Between the factory and the customer's machine, a motor's bare shaft end must be kept from knocks and its key from getting lost. The shaft is 14 h6; from its tip, a 5 mm wide key runs 20 mm back with its top 9.0 mm from the axis. At 26.2 mm the shaft steps up to a ground seal track of 14.9 mm, which must not be scuffed, and the oil seal itself begins at 28 mm. The part goes on and comes off by hand, stays on when the carton is shaken, and is then thrown away. One per motor, 30,000 a year.

Thrown away after one use, the cap has to be cheap, soft and a single piece: LDPE, injection moulded, which stretches over the shaft without marking it.

Only the first 7 mm or so at the tip grips. Over the first 6 mm the bore opens from 13.8 mm to 13.92 mm, so it stretches by 0.2 mm at most and still pulls off by hand. Beyond that the room widens at about 1.8° a side to about 15.3 mm at the mouth, which clears the 14.9 mm seal track and lets the core draw out of the moulding.

A hollow rib, 5.2 mm wide inside at the seat, covers the key. Walls are about 1.5 mm, and the end is 2.5 mm thick, where a dropped motor would land. A 4.8 mm hole in the end lets air out as the cap goes on. It covers 27 mm of shaft and stops 1 mm short of the seal.

The part in CadQuery (millimetres):

```python
"""Shaft cap. For transport: it is pulled off before the motor is mounted.

z = 0 is the outer face of the closed end; the shaft's tip lies at z = 2.5, and the key toward +Y.
"""

import math
import cadquery as cq

SHAFT_D = 13.995
KEY_W = 5
KEYWAY_DEPTH = 3
CAP_D, CAP_L, CAP_WALL, CAP_END, CAP_HOLE, CAP_GRIP, CAP_SEAT, CAP_DRAFT = 17, 29.5, 1.5, 2.5, 4.8, 13.8, 6, 1.3


def tan(degrees):
    return math.tan(math.radians(degrees))


def rib_section(z, rib, top, grow):
    section = (
        cq.Sketch()
        .push([(0, top / 2)])
        .rect(rib + 2 * grow, top + 2 * grow)
        .reset()
        .vertices()
        .fillet(rib / 2 + grow - 2.2)
        .reset()
    )
    return section.moved(cq.Location(cq.Vector(0, 0, z)))


def cap_body(radius, rib, top, steps):
    """A round body with a rib toward +Y; steps are pairs of height and growth to every side."""
    profile = [(0, steps[0][0])] + [(radius + grow, z) for z, grow in steps] + [(0, steps[-1][0])]
    body = cq.Workplane("YZ").polyline(profile).close().revolve(360, (0, 0), (0, 1))
    key = (
        cq.Workplane("XY")
        .placeSketch(*[rib_section(z, rib, top, grow) for z, grow in steps])
        .loft(ruled=True)
    )
    return body.union(key)


def cap_room():
    """The room for shaft and key: a short, slightly tapered seat grips the tip."""
    grow, top = (CAP_L - CAP_END - CAP_SEAT) * tan(CAP_DRAFT), SHAFT_D / 2 - KEYWAY_DEPTH + KEY_W + 0.1
    steps = [(CAP_END, 0), (CAP_END + CAP_SEAT, 0.06), (CAP_L, 0.25 + grow)]
    return cap_body(CAP_GRIP / 2, KEY_W + 0.2, top, steps)


grow, top = CAP_L * tan(CAP_DRAFT), SHAFT_D / 2 - KEYWAY_DEPTH + KEY_W + CAP_WALL
cap = (
    cap_body(CAP_D / 2, KEY_W + 2 * CAP_WALL, top, [(0, 0), (CAP_L, grow)])
    .faces("<Z")
    .edges()
    .fillet(0.8)
    .cut(cap_room())
    .cut(cq.Workplane(obj=cq.Solid.makeCone(CAP_HOLE / 2, CAP_HOLE / 2 - 0.1, CAP_END)))
)

result = cap
```
